Twelve times a year we need a part that joins a 5/2 valve (ISO 5599-1 size 2) and two G1/4 pressure switches to a rotary table's clamp cylinder, at up to 6 bar; at rest the valve feeds the clamping chamber and vents the release chamber through a G1/8 silencer. Measured rearward from the bearing carrier's rear face and up from the spindle's axis, the cylinder's flat side lies 248 mm out and has M8 threads at 20 and 122 mm, 40 mm up and down, a clamping port at 111 mm, level with the axis, and release ports at 79 mm, 24 mm below and 68 mm above. The carrier's edge, forward of its face, stands out to 295 mm; G3/8 supply lines arrive from below at 97 and 65 mm, and a splash cover takes M5 screws 128 mm behind and 28 mm in front of that face, 74 mm up and down.

A single drilled block replaces the pipes between valve, switches and cylinder, so few joints can leak. The front cover screws lie over the carrier's edge, so the valve's face has to be outside it. At 74 mm thick the block puts that face 322 mm from the axis. A 26 mm ledge reaches forward over the carrier's edge with 1 mm to spare and holds those two threads.

The airways lie in two layers. Supply and exhaust run 32 mm under the face, 12 mm below the valve's M6 holes. The way from the valve to the clamping chamber and its switch crosses at 55 mm, with 13.6 mm of metal between it and the supply galleries. Two of the drillings start at the rear end and are plugged.

At the cylinder each port has a recess 15 mm wide and 2 mm deep, which squeezes a 2.5 mm O-ring cord by a fifth.

Nearly all the work is milling and deep drilling, which 6061 makes quick, and 6 bar asks little of its strength.

The part in CadQuery (millimetres):

```python
"""Valve manifold. x runs forward, with the bearing carrier's rear face at -570; y runs up from the spindle's axis, and z outward from the valve's face."""

import cadquery as cq

LENGTH = 525  # of the table's housing, from its front face at x = 0 rearward
CARRIER_W = 590
CARRIER_T = 45
CARRIER_X = -LENGTH - CARRIER_T
CYLINDER_W = 496
CYLINDER_L = 142
CYLINDER_X = CARRIER_X - CYLINDER_L
REACTION_T = 30
TAIL_X = CARRIER_X - REACTION_T
DISCS = 5
DISC_T = 1
DISC_GAP = 0.1
PACK_SPACER_T = DISC_T + 2 * DISC_GAP
PACK_PITCH = DISC_T + PACK_SPACER_T
PACK_X = TAIL_X - DISCS * PACK_PITCH
PISTON_L = 72
PISTON_X = PACK_X - PISTON_L  # the clamp piston's rear face, when the piston meets the pack of brake discs
LAND_X = (-644, -625)  # the cylinder's wall round the piston's nose
CLAMP_PORT_X, RELEASE_PORT_X, SENSE_DZ, PASSAGE = PISTON_X + 2, LAND_X[0] - 5, 68, 7
MANIFOLD_FRONT, MANIFOLD_T, MANIFOLD_H = -532, 74, 194
MANIFOLD_Y = -CYLINDER_W / 2 - MANIFOLD_T
GALLERY, GALLERY_D, PORT_L, VENT_L = 32, 10, 13, 9  # under the valve's face; depth of the pipe threads
PORT_RECESS = (15, 2)
MANIFOLD_BOLT_SEAT = 18
MANIFOLD_BOLTS = [(x, dz) for x in (-692, -590) for dz in (-40, 40)]
VALVE_SLOT, VALVE_PITCH, VALVE_HOLES = (22, 7, 6), 12, (38, 48)  # ISO 5599-1 size 2
VALVE_X = -642
VALVE_DZ = -VALVE_PITCH
VALVE_BOLTS = [(VALVE_X + a * VALVE_HOLES[0] / 2, VALVE_DZ + b * VALVE_HOLES[1] / 2) for a in (-1, 1) for b in (-1, 1)]
PORT_DZ = {port: VALVE_DZ + k * VALVE_PITCH for k, port in enumerate((3, 2, 1, 4, 5), -2)}  # release air, release chamber, exhaust, clamp chamber, clamp air
CLAMP_LINE_X, RELEASE_LINE_X, CLAMP_SWITCH_X, CROSS_DEEP = -667, -635, -595, 55  # the two galleries; the cross drilling that passes under them
SUPPLY_PORTS, VENT_PORT = [(RELEASE_PORT_X, PORT_DZ[5]), (RELEASE_LINE_X, PORT_DZ[3])], (RELEASE_LINE_X, PORT_DZ[1])
CYLINDER_PORTS = [(CLAMP_PORT_X, PORT_DZ[4]), (RELEASE_PORT_X, PORT_DZ[2]), (RELEASE_PORT_X, SENSE_DZ)]
SWITCH_PORTS = [CYLINDER_PORTS[2], (CLAMP_SWITCH_X, PORT_DZ[4])]  # one reads the release chamber, the other the clamp chamber
COVER_X = -620
COVER_W = 136
COVER_BOLTS = [(COVER_X + a * (COVER_W / 2 + 10), dz) for a in (-1, 1) for dz in (-74, 74)]
G18, G14, G38 = 9.73, 13.16, 16.66  # ISO 228
PITCH = {5: 0.8, 6: 1, G18: 0.907, G14: 1.337, G38: 1.337}
CLEAR = {8: 9}
COUNTERBORE = {8: 15}
THREAD_L = {5: 11, 6: 13}  # usual depth of blind threads


def tap(d, depth):
    """Blind threads, drilled two pitches deeper."""
    return round(d - PITCH[d], 1), d, depth, depth + 2 * PITCH[d]


MANIFOLD_STEP = (CARRIER_X - 1, MANIFOLD_Y + CARRIER_W / 2 + 1)  # clears the carrier's edge
SUPPLY_MOUTHS, VENT_MOUTH = [(x, -GALLERY) for x in (CLAMP_LINE_X, RELEASE_LINE_X)], (-GALLERY, VENT_PORT[0])
OVERRUN, G18_CORE = 4, round(G18 - PITCH[G18], 1)  # a drilling goes so far past the last hole that it meets
GALLERIES = [(mouth, MANIFOLD_H / 2 + dz + OVERRUN) for mouth, (_, dz) in zip(SUPPLY_MOUTHS, SUPPLY_PORTS)]  # mouth and depth
VENT_DEEP = MANIFOLD_H / 2 - VENT_PORT[1] + OVERRUN
CROSS_MOUTHS = [(-GALLERY, PORT_DZ[5]), (-CROSS_DEEP, PORT_DZ[4])]  # plugged: from the gallery to port 5, and from port 4 to chamber and switch
CROSS_WAYS = [(mouth, x - CYLINDER_X + OVERRUN) for mouth, x in zip(CROSS_MOUTHS, (RELEASE_PORT_X, CLAMP_SWITCH_X))]
FACE_WAYS = [([*SUPPLY_PORTS, VENT_PORT], GALLERY), ([(RELEASE_PORT_X, PORT_DZ[4]), SWITCH_PORTS[1]], CROSS_DEEP), (CYLINDER_PORTS[1:], MANIFOLD_T + 1)]  # places and depth
VALVE_SLOTS = [(VALVE_X, dz) for dz in PORT_DZ.values()]

# the faces that are drilled, each looking out of the block
valve_face = cq.Workplane("XY")
supply_face = cq.Workplane("XZ", origin=(0, -MANIFOLD_H / 2, 0))
vent_face = cq.Workplane("ZX", origin=(0, MANIFOLD_H / 2, 0))
cross_face = cq.Workplane("ZY", origin=(CYLINDER_X, 0, 0))

piece = (
    cq.Workplane("XZ")
    .polyline([
        (CYLINDER_X, 0),
        (CYLINDER_X, -MANIFOLD_T),
        (MANIFOLD_STEP[0], -MANIFOLD_T),
        MANIFOLD_STEP,
        (MANIFOLD_FRONT, MANIFOLD_STEP[1]),
        (MANIFOLD_FRONT, 0),
    ])
    .close()
    .extrude(MANIFOLD_H / 2, both=True)
)

# ISO 5599-1 size 2 base
piece = piece.copyWorkplane(valve_face).pushPoints(VALVE_SLOTS).slot2D(*VALVE_SLOT[:2]).cutBlind(-VALVE_SLOT[2])
for places, depth in FACE_WAYS:
    piece = piece.copyWorkplane(valve_face).pushPoints(places).hole(PASSAGE, depth)

# ports towards the cylinder, in the underside
piece = (
    piece.copyWorkplane(valve_face.workplane(offset=-CROSS_DEEP))
    .pushPoints(CYLINDER_PORTS[:1])
    .hole(PASSAGE, MANIFOLD_T - CROSS_DEEP)
)
piece = (
    piece.copyWorkplane(valve_face.workplane(offset=PORT_RECESS[1] - MANIFOLD_T))
    .pushPoints(CYLINDER_PORTS)
    .hole(*PORT_RECESS)
)

piece = piece.copyWorkplane(supply_face).pushPoints(SUPPLY_MOUTHS).cboreHole(*tap(G38, PORT_L))
for mouth, depth in GALLERIES:
    piece = piece.copyWorkplane(supply_face).pushPoints([mouth]).hole(GALLERY_D, depth)
for mouth, depth in CROSS_WAYS:
    piece = piece.copyWorkplane(cross_face).pushPoints([mouth]).cboreHole(G18_CORE, G18, VENT_L, depth)
piece = piece.copyWorkplane(vent_face).pushPoints([VENT_MOUTH]).cboreHole(G18_CORE, G18, VENT_L, VENT_DEEP)

result = (
    piece.copyWorkplane(valve_face)
    .pushPoints(SWITCH_PORTS)
    .cboreHole(*tap(G14, PORT_L))
    .pushPoints(MANIFOLD_BOLTS)
    .cboreHole(CLEAR[8], COUNTERBORE[8], MANIFOLD_BOLT_SEAT)
    .pushPoints(VALVE_BOLTS)
    .cboreHole(*tap(6, THREAD_L[6]))
    .pushPoints(COVER_BOLTS)
    .cboreHole(*tap(5, THREAD_L[5]))
)
```
